A service hatch in the tail of an outdoor cart lies flush in its panel, with a 2 mm gap all round that rain can enter. This part backs the gap from inside, so that water runs down outside. One a year.
- Panel: 3 mm ABS, painted outside only. Opening 240 x 170 mm with 10 mm corners.
- Hatch: 236 x 166 mm, 3 mm thick, opening outward on hinges at the left edge. Left and right are as seen from inside the cart.
- M4 nuts, 8.1 mm across corners, stand behind the left edge: on the hatch 15 mm inside the opening's edge, on the panel 13 mm outside it.
- At the right edge a magnetic catch bridges a strip 3 mm deep that reaches 8 mm to each side of the opening's edge.
- The hatch must shut flush.

The gap needs a lip behind it that stays on the panel when the hatch swings away. A flat ring does that, routed from 3 mm ABS so that it can be solvent-cemented to the ABS panel without screws through the painted face. A laser would melt its edges and give off toxic fumes.

The ring is 254 x 184 mm outside and 226 x 156 mm inside. It laps the panel by 7 mm for the cement, and reaches 7 mm into the opening, which puts 5 mm behind the hatch's edge. The hatch shuts against it, flush with the panel because both are 3 mm thick.

The nuts limit the width: 7 mm on each side leaves about 4 mm to those on the hatch and 2 mm to those on the panel. It also passes under the catch, which allows 8 mm. The ring laps the gap but doesn't seal it, so driven spray can still get past.

CAD program (build123d, mm):

```python
"""Hatch frame. Cemented behind the panel: it laps the gap round the hatch, so that rain runs down outside."""

import math
from build123d import *

WALL = 3  # flat ABS sheet
HATCH_W = 240
HATCH_H = 170
HATCH_LAP = 7
Z = Vector(0, 0, 1)


def sin(angle):
    return math.sin(math.radians(angle))


def tan(angle):
    return math.tan(math.radians(angle))


def outline(corners):
    """A flat face through corners (x, y) or (x, y, radius)."""
    points = [Vector(*c[:2]) for c in corners]
    arcs = []
    for k, corner in enumerate(corners):
        p, radius = points[k], corner[2] if len(corner) > 2 else 0
        a, b = (points[k - 1] - p).normalized(), (points[(k + 1) % len(points)] - p).normalized()
        half = a.get_angle(b) / 2
        back = radius / tan(half)
        arcs.append((p + a * back, p + (a + b).normalized() * (radius / sin(half) - radius), p + b * back) if radius else (p,))
    edges = []
    for before, arc in zip(arcs[-1:] + arcs, arcs):
        if (arc[0] - before[-1]).length > 1e-6:
            edges.append(Edge.make_line(before[-1], arc[0]))
        if len(arc) > 1:
            edges.append(Edge.make_three_point_arc(*arc))
    face = Face(Wire(edges))
    return face if face.normal_at().Z > 0 else -face


def oblong(x0, x1, y0, y1, radius=0):
    return outline([(x0, y0, radius), (x1, y0, radius), (x1, y1, radius), (x0, y1, radius)])


def centred(w, h, radius=0):
    return oblong(-w / 2, w / 2, -h / 2, h / 2, radius)


def along_z(face, z0, z1, mode=Mode.ADD):
    extrude(Plane.XY.offset(z0) * face, z1 - z0, dir=Z, mode=mode)


with BuildPart() as frame:
    along_z(centred(HATCH_W + 2 * HATCH_LAP, HATCH_H + 2 * HATCH_LAP, 10 + HATCH_LAP), 0, WALL)
    along_z(centred(HATCH_W - 2 * HATCH_LAP, HATCH_H - 2 * HATCH_LAP, 5), 0, WALL, Mode.SUBTRACT)

result = frame.part
```
